- An underwater camera drone of 4.4 kg stands on two of these, one along each side of its belly.
- Mounting: two flat pads on the hull, 152 mm apart fore and aft, each with a 4.5 mm hole that can be reached from inside. A stainless M4 x 12 screw comes through each hole, with a washer 9 mm wide and 0.8 mm thick on each side of the hull's wall, which is 4.4 mm thick there. The pads' centres lie 40.4 mm above the ground and 45 mm from the vehicle's middle plane. They face down and outward, 26 degrees from straight down.
- Under the belly, a capped socket hangs down to 22.5 mm above the ground and must stay clear of it.
- Someone may push sideways on it with 100 N, anywhere along its length.
- Wet with salt water, then dried on deck; scraped on concrete.
- 6,000 a year.

Two mounting points and a line on the ground suggest a single bent rod: no joints, and only two bends. The legs follow the pads' 26 degrees, so the feet stand 126 mm apart, wider than the pads, and both bends stay in one plane.

The worst push comes close to one leg, which then takes all of it. The lever up to the pad is 36 mm, so the leg's end bends with 3,600 N mm. A 7 mm rod with an M4 thread in its end has a section modulus of 30 mm³, which gives 120 MPa. 6063-T6 bears that, as it yields at 170 MPa or more. But a bend at a radius of 20 mm stretches the rod's outside by 3.5/20, or 17.5%, and T6 may crack beyond about 10%. So the rod is bent in the softer T4 temper, and aged to T6 afterwards.

Both ends are drilled and tapped M4, 10 mm deep, in a jig after bending, so that screws go in from inside the hull and nothing sticks out. Hard anodising protects the rod from salt and scraping. The threads are plugged in the bath, so that the coating doesn't tighten them, and the screws go in with thread sealant, which keeps the sea from between steel and aluminium.

The part in CadQuery (millimetres):

```python
"""Skid. z = 0 is the legs' ends, which bear on the washers, and X runs fore and aft. It is drawn upright; on the vehicle it leans outward by 26 degrees."""

import math
import cadquery as cq

SIDES = (1, -1)  # fore, aft
BILGE_R = 38
BELLY_Z = 36
SKID_D, SKID_X, SKID_BEND, SKID_SPLAY, SKID_SEAT = 7, 76, 20, 26, 0.6
SKID_WASHER = (9, 4.3, 0.8)
SKID_Z = BELLY_Z + BILGE_R - (BILGE_R - SKID_SEAT) * math.cos(math.radians(SKID_SPLAY))
SKID_LEG = (SKID_Z - SKID_D / 2) / math.cos(math.radians(SKID_SPLAY)) - SKID_WASHER[2]
SKID_THREAD = 10
TAP_ROOM = 1  # drilled below a blind thread, in double pitches: 1.4 mm for M4


def turned(points):
    """A (radius, z) profile turned about Z."""
    return cq.Workplane("XZ").polyline(points).close().revolve(360, (0, 0, 0), (0, 1, 0))


def tapped(d, depth, pitch=0.5, drilled=None):
    """A blind thread below z = 0, with the tap drill's hole under it."""
    drill, floor = (d - pitch) / 2, -(drilled or depth + 2 * pitch * TAP_ROOM)
    return turned([(0, 0), (0, floor - 0.36 * drill), (drill, floor), (drill, -depth), (d / 2, -depth), (d / 2, 0)])


path = (
    cq.Workplane("XZ")
    .moveTo(SKID_X, 0)
    .lineTo(SKID_X, SKID_BEND - SKID_LEG)
    .tangentArcPoint((-SKID_BEND, -SKID_BEND))
    .lineTo(SKID_BEND - SKID_X, -SKID_LEG)
    .tangentArcPoint((-SKID_BEND, SKID_BEND))
    .lineTo(-SKID_X, 0)
)
skid = cq.Workplane("XY", origin=(SKID_X, 0, 0)).circle(SKID_D / 2).sweep(path)
for s in SIDES:
    skid = skid.cut(tapped(4, SKID_THREAD, 0.7).translate((s * SKID_X, 0, 0)))

result = skid
```
